Design the hollow motor shaft of a robot joint, which runs at 3,030 rpm round a 17 mm wire tube that turns separately. Heights are from the joint's output face. It drives a wave generator with a 24 mm bore and flats 22.4 mm apart (z = 13.3 to 21.5), kept in front by a 1.2 mm circlip. Seal lips of 22 and 25 mm run at z = 7 to 11 and 34 to 38. Bearings 25 mm in bore and 7 wide start at z = 40.9 and 75; the rotor, 28 mm in bore, fills z = 51.5 to 73.5. A 0.5 mm shim on the rear bearing's inner ring reaches to z = 82.5. Behind it come a 1.2 mm circlip that presses on it, a brake stack that pushes with 387 N and whose spacers have flats 23.6 mm apart, a second circlip at z = 89.6, and a 25 mm encoder hub to z = 98.5. Motor torque peaks at 2.1 N m and gear thrust at 120 N, in grease at the front. We need 9,000 a year.

The wire tube decides the bore: 19 mm leaves 1 mm all round. The wall left at the drive flats is 1.6 mm, where 2.1 N m gives 2,100 / (2π × 10.3² × 1.6) = 2 MPa, so a thin tube is strong enough. The 1 mm wall under the front circlip's groove lies ahead of the drive and carries no drive torque.

42CrMo4 is turned, and the bearing and seal journals are ground. The rear lip rubs at π × 0.025 × 3,030 / 60 = 4 m/s, which would wear a groove in the bar's 30 HRC or so. The seal journals must therefore be hardened to at least 45 HRC, as by nitriding before the last grind.

The steps follow the order of fitting. The rotor's 28 mm seat is larger than the rear journal, so the rotor slides on from behind to a 31 mm collar. The ends of the 28 mm part are the shoulders for both bearings. The wave generator goes on from the front, over flats with 0.08 mm of play a side. A removable retaining compound fills this play, which would otherwise let the shaft turn 2° at each reversal before it drives.

Two grooves, 23.9 mm across, take the brake's circlips, so its 387 N stays within the shaft and the rear bearing's inner ring, and never reaches the bearings' balls. Flats 23.4 mm apart turn the spacers and seat the hub's set screw.

The part in FreeCAD (millimetres):

```python
"""Large motor shaft."""

import FreeCAD as App
import Part
from FreeCAD import Vector


class Joint:
    """What both sizes share, and the heights of the stack behind the motor."""
    bearing_grip = 0.003  # on the radius
    flat_play = 0.08  # between each of the shaft's flats and the wave generator's
    preload_h = 0.9  # the wave washer that lets the front bearing float, as fitted
    shim, gap = 0.5, 0.5
    head = 3

    def __init__(self):
        self.journal_r = self.shaft_r + self.bearing_grip  # k5
        self.flat_r = self.cam_flats / 2 - self.flat_play
        self.plate_top = self.plate_z + self.plate_t
        self.front_bearing_z = self.front_seat_z + self.preload_h
        self.clamp_z = self.rear_bearing_z + self.bearing_w
        self.lower_clip_z = self.clamp_z + self.shim
        self.wave_z = self.lower_clip_z + self.clip_t
        self.star_z = self.wave_z + self.wave_h + self.shim
        self.upper_clip_z = self.star_z + self.star_t + self.shim
        self.groove_w, self.grooves = self.clip_t + 0.1, (self.lower_clip_z, self.upper_clip_z - 0.1)
        self.flats_z = self.star_z - self.shim - self.gap
        self.mount_z = self.plate_top + self.lower_standoff
        self.shaft_end = self.mount_z - self.head - self.gap


class Large(Joint):
    # lid
    lower_standoff = 18
    # strain wave gear size 25
    gear_z, spline_w = 11, 10
    # motor, its shaft in two 6805 bearings, and the wire tube
    shaft_r, shaft_bore, nose_r, cam_r, cam_flats, rotor_bore = 12.5, 9.5, 11, 12, 22.4, 14
    nose_groove_r = 10.5
    bearing_w, front_seat_z, rear_bearing_z = 7, 40, 75
    seal_w = 4
    stack_z = 51.5
    plate_z, plate_t = 80, 4
    # brake: 385 N on the star, which runs greased (friction 0.10 to 0.15) and slips at 1.15 to 1.7 N m. At the joint that is 116 N m at the least,
    # and 165 to 250 N m with the gear's friction; the loaded shoulder needs 98, and the gear bears 284
    clip_t, groove_r, washer_flats = 1.2, 11.95, 23.4
    wave_h = 3.5  # 155 N/mm: 0.2 of wear costs 8%
    star_t = 1.4


LARGE = Large()


def half_section(*corners):
    """Half section through corners (r, z). A third number chamfers that corner."""
    places = [Vector(c[0], 0, c[1]) for c in corners]
    points = []
    for i, c in enumerate(corners):
        p = places[i]
        if len(c) > 2:
            for q in (places[i - 1], places[(i + 1) % len(places)]):
                points.append(p + (q - p).normalize() * c[2])
        else:
            points.append(p)
    return Part.Face(Part.makePolygon(points + points[:1]))


def tube_foot(s):
    """How deep the wire tube sits in the output flange."""
    return s.gear_z - s.seal_w - 1.5


def cam_seat(s):
    """From where to where the wave generator and the circlip in its hub sit on the motor shaft."""
    return s.gear_z + 1, s.gear_z + s.spline_w + 0.5


s = LARGE

(cam0, cam1), r, nose, shoulder, stop = cam_seat(s), s.journal_r, tube_foot(s) + 1, s.front_bearing_z + s.bearing_w, s.rotor_bore + 1.5
grooves = [p for z in s.grooves for p in ((r, z), (s.groove_r, z), (s.groove_r, z + s.groove_w), (r, z + s.groove_w))]  # DIN 471
hub = cam0 + s.groove_w
profile = half_section((s.shaft_bore, nose), (s.nose_r, nose, 0.4), (s.nose_r, cam0), (s.nose_groove_r, cam0), (s.nose_groove_r, hub), (s.cam_r, hub, 0.3),
                       (s.cam_r, cam1), (r, cam1, 0.2), (r, shoulder),
                       (s.rotor_bore, shoulder), (s.rotor_bore, s.stack_z - 2), (stop, s.stack_z - 2), (stop, s.stack_z), (s.rotor_bore, s.stack_z),
                       (s.rotor_bore, s.rear_bearing_z, 0.3), (r, s.rear_bearing_z), *grooves, (r, s.shaft_end, 0.4), (s.shaft_bore, s.shaft_end))
piece = profile.revolve(Vector(0, 0, 0), Vector(0, 0, 1), 360)

for angle in (90, 270):  # flats that drive the wave generator
    flat = Part.makeBox(4, 2 * s.cam_r, cam1 - cam0, Vector(s.flat_r, -s.cam_r, cam0))
    piece = piece.cut(flat.rotated(Vector(0, 0, 0), Vector(0, 0, 1), angle))
for angle in (0, 180):  # flats for the brake's spacers and the encoder hub's screw
    flat = Part.makeBox(4, 2 * s.shaft_r, s.shaft_end - s.flats_z, Vector(s.washer_flats / 2, -s.shaft_r, s.flats_z))
    piece = piece.cut(flat.rotated(Vector(0, 0, 0), Vector(0, 0, 1), angle))

result = piece.removeSplitter()
Part.show(result)
```
